This part carries a drive wheel of a field robot and takes its torque from a gearbox.

Datum: gearbox face, z outward.

- Gearbox shaft: 16 mm, 38 mm long, with a 5 mm key from z = 7 to 35. Round it a 47 mm spigot stands out to z = 3.
- Two 6005 bearings (25 × 47 × 12) at z = 7 to 19 and 31 to 43. The part must be held endways in them.
- Shaft seal 30 × 47 × 7 at z = 45 to 52, where the bearing housing ends.
- Wheel disc: seat at z = 64, centre hole 44.4 mm, four M10 bolts on an 80 mm circle.
- Four M5 gearbox screws on a 60 mm circle, with heads and sealing rings 8.5 mm across, are put in and tightened from the wheel side with the part in place.
- Torque 80 N m at peak, reversing; wheel load 600 N at z = 60, doubled in ruts.
- Mud and water.
- 24 a year.

Everything sits round one axis, so the hub is turned, with journal, seal track and bore in one chucking.

The key decides the material. At 80 N m it presses with 80 / 0.008 = 10 kN on a keyway side of about 28 × 1.9 mm, or 190 MPa, reversing. In bar this thick, normalised C45 steel yields at 275 MPa or more, a factor of 1.4; 6061 aluminium, with 240 MPa, would leave a factor of less than 1.3.

- The 25 mm journal ends at a 30 mm shoulder, which is also ground as the seal's track. A circlip behind the inner bearing holds the hub endways.
- The flange is 104 mm across and 10 mm thick, which gives the M10 bolts a thread of one diameter. A 44 mm pilot centres the wheel.
- Four 10 mm holes through the flange let the gearbox screws, their sealing rings and the key through.
- The bore widens to 22 mm at its outer end and takes a standard cover. Zinc plating protects the rest.

The part in build123d (millimetres):

```python
"""Wheel hub. z runs outward, and the gearbox face lies at z = 50."""

import math
from build123d import *

GEAR_FACE = 50
GEAR_PCD = 60
GEAR_SHAFT = 16
GEAR_KEY = 5
HUB_BEARING = (25, 47, 12)  # 6005
HUB_BEARING_Z = (57, 81)
SEAL = (30, 47, 7)
HUB_FLANGE_D, HUB_FLANGE_Z, HUB_PILOT, HUB_END, HUB_RELIEF = 104, (104, 114), 44, 118, (22, 96)
WHEEL_PCD = 80
JOURNAL_TIGHT = 0.01
PITCH = {3: 0.5, 4: 0.7, 5: 0.8, 6: 1, 8: 1.25, 10: 1.5}
UP = (Align.CENTER, Align.CENTER, Align.MIN)


def polar(r, angle):
    return r * math.cos(math.radians(angle)), r * math.sin(math.radians(angle))


def corners(points):
    """(start, middle, end) of each corner of a closed outline. A third number rounds the corner, or chamfers it if negative."""
    out = []
    for before, point, after in zip(points[-1:] + points[:-1], points, points[1:] + points[:1]):
        here, size = Vector(*point[:2]), point[2] if len(point) > 2 else 0
        back, on = (Vector(*before[:2]) - here).normalized(), (Vector(*after[:2]) - here).normalized()
        half = math.acos(max(-1, min(1, back.dot(on)))) / 2
        reach = size / math.tan(half) if size > 0 else -size
        middle = here + (back + on).normalized() * (size / math.sin(half) - size) if size > 0 else None
        out.append((here + back * reach, middle, here + on * reach))
    return out


def outline(points):
    """A face from a closed outline with rounded or chamfered corners."""
    turns, edges = corners(list(points)), []
    for (start, middle, end), following in zip(turns, turns[1:] + turns[:1]):
        if (end - start).length > 1e-6:
            edges.append(Edge.make_line(start, end) if middle is None else Edge.make_three_point_arc(start, middle, end))
        if (following[0] - end).length > 1e-6:
            edges.append(Edge.make_line(end, following[0]))
    face = Face(Wire(edges))
    return face if face.normal_at().Z > 0 else -face


def turned(profile):
    """Revolves an outline of (radius, z) about z."""
    with BuildPart() as part:
        with BuildSketch(Plane.XZ):
            add(outline(profile))
        revolve(axis=Axis.Z)
    return part.part


def ring(bore, outside, start, end):
    return turned([(bore / 2, start), (outside / 2, start), (outside / 2, end), (bore / 2, end)])


def drilled(at, along, d, depth, **more):
    """A hole to its full diameter over depth; "ream" finishes it and "countersink" opens its mouth."""
    return dict(at=list(at), along=list(along), d=d, depth=depth, **more)


def tapped(at, along, size, depth):
    """A thread over depth, in a hole drilled two pitches deeper."""
    return drilled(at, along, round(size - PITCH[size], 1), depth + 2 * PITCH[size], tap=size, tap_depth=depth)


def cut_holes(holes):
    """Takes the holes out of the piece being built, each with the drill's point."""
    for hole in holes:
        r, depth = hole.get("ream", hole["d"]) / 2, hole["depth"]
        mouth = [(r, 0)]
        if "tap" in hole:
            mouth = [(hole["tap"] / 2, 0), (hole["tap"] / 2, hole["tap_depth"]), (r, hole["tap_depth"])]
        if "countersink" in hole:
            mouth = [(hole["countersink"] / 2, 0), (r, hole["countersink"] / 2 - r)]
        add(Plane(hole["at"], z_dir=hole["along"]) * turned([(0, 0), *mouth, (r, depth), (0, depth + 0.6 * r)]), mode=Mode.SUBTRACT)


GEAR_SCREW_ANGLES = (0, 90, 180, 270)
HOUSING_SCREW_ANGLES = (45, 135, 225, 315)
WHEEL_BOLTS = [polar(WHEEL_PCD / 2, a) for a in HOUSING_SCREW_ANGLES]
GEAR_SCREWS = [polar(GEAR_PCD / 2, a) for a in GEAR_SCREW_ANGLES]
HUB_START, HUB_SHOULDER = GEAR_FACE + 3.5, HUB_BEARING_Z[1] + HUB_BEARING[2]
HUB_JOURNAL = HUB_BEARING[0] + JOURNAL_TIGHT
HUB_PROFILE = [(GEAR_SHAFT / 2, HUB_START, -0.5), (HUB_JOURNAL / 2, HUB_START, -0.5), (HUB_JOURNAL / 2, HUB_SHOULDER), (SEAL[0] / 2, HUB_SHOULDER, -1), (SEAL[0] / 2, HUB_FLANGE_Z[0]),
               (HUB_FLANGE_D / 2, HUB_FLANGE_Z[0], -1), (HUB_FLANGE_D / 2, HUB_FLANGE_Z[1], -1), (HUB_PILOT / 2, HUB_FLANGE_Z[1]), (HUB_PILOT / 2, HUB_END, -1),
               (HUB_RELIEF[0] / 2, HUB_END, -0.5), (HUB_RELIEF[0] / 2, HUB_RELIEF[1]), (GEAR_SHAFT / 2, HUB_RELIEF[1])]
HUB_GROOVE = (23.9, HUB_BEARING_Z[0] - 1.3, HUB_BEARING_Z[0])  # DIN 471, 25 x 1.2
HUB_KEYWAY = GEAR_SHAFT / 2 + 2.3  # DIN 6885
HUB_HOLES = [*[tapped((*p, HUB_FLANGE_Z[1]), (0, 0, -1), 10, 13) for p in WHEEL_BOLTS], *[drilled((*p, HUB_FLANGE_Z[1]), (0, 0, -1), 10, 11) for p in GEAR_SCREWS]]

with BuildPart() as hub:
    add(turned(HUB_PROFILE))
    add(ring(HUB_GROOVE[0], SEAL[0], *HUB_GROOVE[1:]), mode=Mode.SUBTRACT)
    with Locations((HUB_KEYWAY / 2, 0, HUB_START)):
        Box(HUB_KEYWAY, GEAR_KEY, HUB_RELIEF[1] - HUB_START, align=UP, mode=Mode.SUBTRACT)
    cut_holes(HUB_HOLES)  # wheel bolts, and ways for the gearbox screws and their key

result = hub.part
```
